Under a robot's 0.7 kg vacuum pump goes a box for its driver board. Design the lower half; the cover, a U open at front and rear, is given. 20 a year.

Datum: the box's middle on the deck; x right, y rearward.

- Cover: 65 wide inside, 90 long, its top's underside at z 22.5. It carries the pump and needs support there. Its M3 screws enter from the sides at y ±25, z 11. Its side vents, y -16 to 16, must stay open.
- Deck: M4 nuts at x 9, y -32 and 24, and x -11, y 24. Leads rise at x -11, y -34.
- Board: 57 x 63, on four posts with their tops at z 6, at x ±24.25, y -6.9 and 32.6.
- A 15-pole D-sub on the board looks out at the rear, centred at z 13.85, with screws 33.3 apart.
- More leads enter at the front, x 19, z 13, through a grommet for a 12 mm hole.

The cover leaves front and rear open, so the chassis closes them: a floor with two end walls, in 1.5 mm DC01, laser-cut and bent. The walls are 22.5 high, so the cover's top rests on them and the pump's 7 N goes straight down to the deck.

The sides need only something for the cover's screws. Two short tabs on each side, 18.5 long and 16 high, take clinch nuts at y ±25. The 38 mm between them stays open for the vents. Over the tabs the chassis is 64.6 wide, which leaves 0.2 mm a side in the cover. Slots of 9 x 1.5 relieve the corners where tab bends end.

The rear wall has a 27.5 x 12.2 window for the connector; the front has the grommet's hole. Post and tab holes lie near bends and would pull out of shape or place, so they are drilled afterwards in a jig. Powder coat finishes it.

The posts are clinched in, and an M3 clinch post needs about 6 mm from its centre to any edge. So the tabs run out to y ±37.5, which puts their outer slots 6.35 from the rear pair; tabs that end at y ±32 would leave 3.6. Between the tabs the floor reaches x ±30.5, 6.25 from the front pair; a floor that stops where the tabs' bends begin would leave 5.

The part in FreeCAD (millimetres):

```python
"""Chassis."""

import FreeCAD as App
import Part
from FreeCAD import Vector

RIGHT = Vector(1, 0, 0)
LEFT = Vector(-1, 0, 0)
BACK = Vector(0, 1, 0)
FRONT = Vector(0, -1, 0)
UP = Vector(0, 0, 1)
CLEARANCE = {2: 2.4, 2.5: 2.9, 3: 3.4, 4: 4.5, 5: 5.5}


def holes(at, way, d, depth):
    """Like holes: their mouths, the way that their face looks, and their sizes."""
    return [Part.makeCylinder(d / 2, depth, Vector(*p), way * -1) for p in at]


def clear(m, at, way, depth):
    return holes(at, way, CLEARANCE[m], depth)


def row(count, pitch, middle=0):
    return [middle + pitch * (k - (count - 1) / 2) for k in range(count)]


GRID = 20  # slotted profile, series 5: 6 slot, 4.2 core
RIGHT_LEAD_Y = 219
PUMP_X = 51
STAND_Y = 253
STAND_W = 68
STAND_L = 90
STAND_H = 24
STAND_T = 1.5
CHASSIS_W, WALL_W, WALL_BEVEL, TAB_L, TAB_H = STAND_W - 2 * STAND_T - 0.4, 64, 2, 75, 16  # the tabs' outer reliefs keep clear of the rear posts
TAB_GAP = 38  # between the two tabs of a side, behind the cover's vents
FLOOR_W = 61  # between the tabs, for metal round the front posts
RELIEF_L, RELIEF_W, RELIEF_SPAN = 9, 1.5, CHASSIS_W
RELIEFS = [(x, y) for x in row(2, RELIEF_SPAN) for y in row(2, TAB_L + RELIEF_W) + row(2, TAB_GAP - RELIEF_W)]
COVER_SCREW_SPAN = 50
COVER_SCREW_Z = 11
CLINCH_HOLE = 4.2
BOARD_L = 63
BOARD_T = 1.6
STANDOFF_D = 4.2
STANDOFF_H = 6
DSUB_FLANGE = 0.4  # it stands past the board's edge and lies on the rear wall
BOARD_Y = STAND_L / 2 - STAND_T - DSUB_FLANGE - BOARD_L / 2
BOARD_HOLES = [(x, y) for x in row(2, 48.5) for y in (-18.5, 21)]
DSUB_H = 12.5
DSUB_SCREWS = 33.3
DSUB_CUT = (27.5, 12.2)
DSUB_CUT_R = 2
DSUB_Z = STANDOFF_H + BOARD_T + DSUB_H / 2
GROMMET_AT = (19, 13)
GROMMET_HOLE = 12
TAB_HOLES = [holes([(way.x * CHASSIS_W / 2, y, COVER_SCREW_Z) for y in row(2, COVER_SCREW_SPAN)], way, CLINCH_HOLE, STAND_T) for way in (LEFT, RIGHT)]
CHASSIS_FRONT_SCREW, CHASSIS_REAR_SCREWS = -32, 24  # the rear heads lie under a strip of the board that has no pins
CHASSIS_HOLES = clear(4, [(slot * GRID - PUMP_X, y, STAND_T) for slot, y in ((3, CHASSIS_FRONT_SCREW), (2, CHASSIS_REAR_SCREWS), (3, CHASSIS_REAR_SCREWS))], UP, STAND_T)
CHASSIS_LEAD_WAY = holes([(2 * GRID - PUMP_X, RIGHT_LEAD_Y - STAND_Y, STAND_T)], UP, 10, STAND_T)
STANDOFF_HOLES = holes([(x, y + BOARD_Y, STAND_T) for x, y in BOARD_HOLES], UP, STANDOFF_D, STAND_T)
GROMMET_SEAT = holes([(GROMMET_AT[0], -STAND_L / 2, GROMMET_AT[1])], FRONT, GROMMET_HOLE, STAND_T)
JACK_HOLES = clear(3, [(x, STAND_L / 2, DSUB_Z) for x in row(2, DSUB_SCREWS)], BACK, STAND_T)


def drill(piece, *patterns):
    """Cuts patterns of holes in the piece."""
    return piece.cut([hole for pattern in patterns for hole in pattern])


def slab(x, y, z):
    """A box between two limits on each axis."""
    return Part.makeBox(*(abs(b - a) for a, b in (x, y, z)), Vector(min(x), min(y), min(z)))


def trough(half, low, height, y, radius):
    """A block along Y with its two lower long edges rounded."""
    block = slab((-half, half), y, (low, height))
    edges = [e for e in block.Edges
             if abs(e.CenterOfMass.z - low) < 0.01 and abs(abs(e.CenterOfMass.x) - half) < 0.01]
    return block.makeFillet(radius, edges)


def channel(width, height, y):
    """A U of bent sheet that stands on its web."""
    t, half = STAND_T, width / 2
    return trough(half, 0, height, y, 2 * t).cut(trough(half - t, t, height, y, t))


def relief(x, y):
    """A slot along X, as deep as the sheet."""
    r = RELIEF_W / 2
    a = RELIEF_L / 2 - r
    p1, p2 = Vector(x - a, y - r, 0), Vector(x + a, y - r, 0)
    p3, p4 = Vector(x + a, y + r, 0), Vector(x - a, y + r, 0)
    wire = Part.Wire([
        Part.LineSegment(p1, p2).toShape(),
        Part.Arc(p2, Vector(x + a + r, y, 0), p3).toShape(),
        Part.LineSegment(p3, p4).toShape(),
        Part.Arc(p4, Vector(x - a - r, y, 0), p1).toShape(),
    ])
    return Part.Face(wire).extrude(Vector(0, 0, STAND_T))


top, zone = STAND_H - STAND_T, CHASSIS_W / 2 - 2 * STAND_T
chassis = channel(STAND_L, top, row(2, WALL_W)).rotated(Vector(0, 0, 0), UP, 90)
corners = [e for e in chassis.Edges
           if abs(e.CenterOfMass.z - top) < 0.01 and abs(abs(e.CenterOfMass.x) - WALL_W / 2) < 0.01]
chassis = chassis.makeChamfer(WALL_BEVEL, corners)
chassis = chassis.cut([slab((side * zone, side * WALL_W), row(2, TAB_L), (0, STAND_T)) for side in (-1, 1)])

tabs = [channel(CHASSIS_W, TAB_H, (way.y * TAB_GAP / 2, way.y * TAB_L / 2)) for way in (FRONT, BACK)]
floor = slab(row(2, FLOOR_W), row(2, TAB_GAP), (0, STAND_T))
chassis = chassis.fuse(tabs + [floor]).removeSplitter()

# bend reliefs
chassis = chassis.cut([relief(x, y) for x, y in RELIEFS])

dsub = slab(row(2, DSUB_CUT[0]), (STAND_L / 2 - STAND_T, STAND_L / 2), row(2, DSUB_CUT[1], DSUB_Z))
dsub = dsub.makeFillet(DSUB_CUT_R, [e for e in dsub.Edges if abs(e.Length - STAND_T) < 0.01])
chassis = chassis.cut(dsub)

chassis = drill(chassis, CHASSIS_HOLES, CHASSIS_LEAD_WAY, STANDOFF_HOLES, GROMMET_SEAT, JACK_HOLES, *TAB_HOLES)

result = chassis.removeSplitter()
Part.show(result)
```
